A stack of these sheets, about 51 mm long, is the iron of a servo motor's stator. Sizes are from the motor's axis, with one tooth centred on 0°.

- Rotor: eight poles, 37.6 mm outside, up to 5,000 rpm, so 333 Hz in the iron. It needs about 0.5 of running gap.
- Twelve teeth, each with one coil of 152 turns of 0.425 wire between radii 22 and 34. A tooth carries up to 0.42 mWb, with the magnets cold.
- The winding needle needs a way of 2 mm into each slot.
- Housing: aluminium, bore 78 H7, fitted hot; it should grip the stack when cold.
- Moulded end pieces enter with three 1.7 mm pegs on a 73 circle at 60, 180 and 300°.
- A 2 mm screw dog at 0° reaches in to radius 37.5 and clocks the stack.
- 1,160,000 sheets a year.

At 333 Hz eddy losses matter. They go with thickness squared, so 0.5 sheet would have twice those of 0.35. The choice is M270-35A, and 145 sheets make 50.75. A progressive die pierces and blanks them.

Teeth are 5 wide: 0.42 mWb over 5 × 50.75 mm² is 1.66 T, past the knee of the steel's curve but still short of hard saturation. Straight flanks leave the slot to the coil. The slot bottom lies 34.3 out along the tooth. In the middle of a slot 3.5 of yoke remains, where little more than half a tooth's flux passes.

The bore of 38.6 gives the 0.5 gap. Slot openings are 2.2, just wider than the needle's way, as more would only add cogging.

Outside, the sheet is 78.1, which the cold housing grips. The three 2 mm peg holes lie behind teeth, where flux parts to both sides and can pass them. The notch for the dog is 2.6 wide with its floor at radius 37.3, so the screw never bears on its bottom.

CAD program (FreeCAD, mm):

```python
"""Lamination."""

import math
import FreeCAD as App
import Part
from FreeCAD import Vector

SHRINK_FIT = 0.1
SLOTS = 12
SHEET_T = 0.35
STATOR_D, STATOR_BORE = 78, 38.6
TOOTH_W, SHOE_BACK, SLOT_BOTTOM, SLOT_OPENING, SLOT_R = 5, 20.4, 34.3, 2.2, 0.3
STACKING_CIRCLE, STACKING_HOLE, PEG_ANGLES = 73, 2, (60, 180, 300)  # far enough behind their teeth to let the flux pass on both sides
STATOR_NOTCH_FLOOR = 37.3
STATOR_NOTCH_W = 2.6


def polar(radius, angle):
    return radius * math.cos(math.radians(angle)), radius * math.sin(math.radians(angle))


def lean(height, angle):
    """How far a face with that draft moves over the height."""
    return height * math.tan(math.radians(angle))


SLOT_ANGLE = 360 / SLOTS
PEGS = [polar(STACKING_CIRCLE / 2, angle) for angle in PEG_ANGLES]


def outline(points):
    """A closed outline, as thick as the sheet; points are (x, y), or (x, y, corner radius)."""
    corners = [Vector(p[0], p[1], 0) for p in points]
    solid = Part.Face(Part.makePolygon(corners + corners[:1])).extrude(Vector(0, 0, SHEET_T))
    for radius in sorted({p[2] for p in points if len(p) > 2}):
        middles = [Vector(p[0], p[1], SHEET_T / 2) for p in points if len(p) > 2 and p[2] == radius]
        edges = [e for e in solid.Edges if any(e.CenterOfMass.distanceToPoint(m) < 1e-4 for m in middles)]
        solid = solid.makeFillet(radius, edges)
    return solid


def with_next_tooth(points):
    """Points beside the tooth on the x axis, followed by their mirror images beside the next tooth."""
    cos, sin = polar(1, SLOT_ANGLE)
    return [*points, *[(x * cos + y * sin, x * sin - y * cos, *r) for x, y, *r in reversed(points) if y < lean(x, SLOT_ANGLE / 2) - 0.01]]


def slot_points():
    """One slot, with the gap between the tooth shoes through which the winding needle runs."""
    half, flank = SLOT_ANGLE / 2, TOOTH_W / 2
    edge = lambda along: (along, lean(along, half) - SLOT_OPENING / 2 / math.cos(math.radians(half)))
    return with_next_tooth([edge(STATOR_BORE / 2 - 2), edge(SHOE_BACK), (SHOE_BACK, flank, SLOT_R), (SLOT_BOTTOM, flank, SLOT_R), (SLOT_BOTTOM, lean(SLOT_BOTTOM, half))])


NOTCH_POINTS = [(STATOR_NOTCH_FLOOR, STATOR_NOTCH_W / 2), (STATOR_NOTCH_FLOOR, -STATOR_NOTCH_W / 2),
                (STATOR_D / 2 + 0.4, -STATOR_NOTCH_W / 2), (STATOR_D / 2 + 0.4, STATOR_NOTCH_W / 2)]


def make_lamination():
    origin, axis = Vector(0, 0, 0), Vector(0, 0, 1)
    sheet = Part.makeCylinder((STATOR_D + SHRINK_FIT) / 2, SHEET_T)
    # the seam of the bore lies in a slot opening, so that no tooth face is split
    bore = Part.makeCylinder(STATOR_BORE / 2, SHEET_T).rotated(origin, axis, SLOT_ANGLE / 2)
    sheet = sheet.cut(bore)
    slot = outline(slot_points())
    cutters = [slot.rotated(origin, axis, i * SLOT_ANGLE) for i in range(SLOTS)]
    cutters += [Part.makeCylinder(STACKING_HOLE / 2, SHEET_T, Vector(x, y, 0)) for x, y in PEGS]
    cutters.append(outline(NOTCH_POINTS))
    return sheet.cut(cutters)


result = make_lamination()
Part.show(result)
```
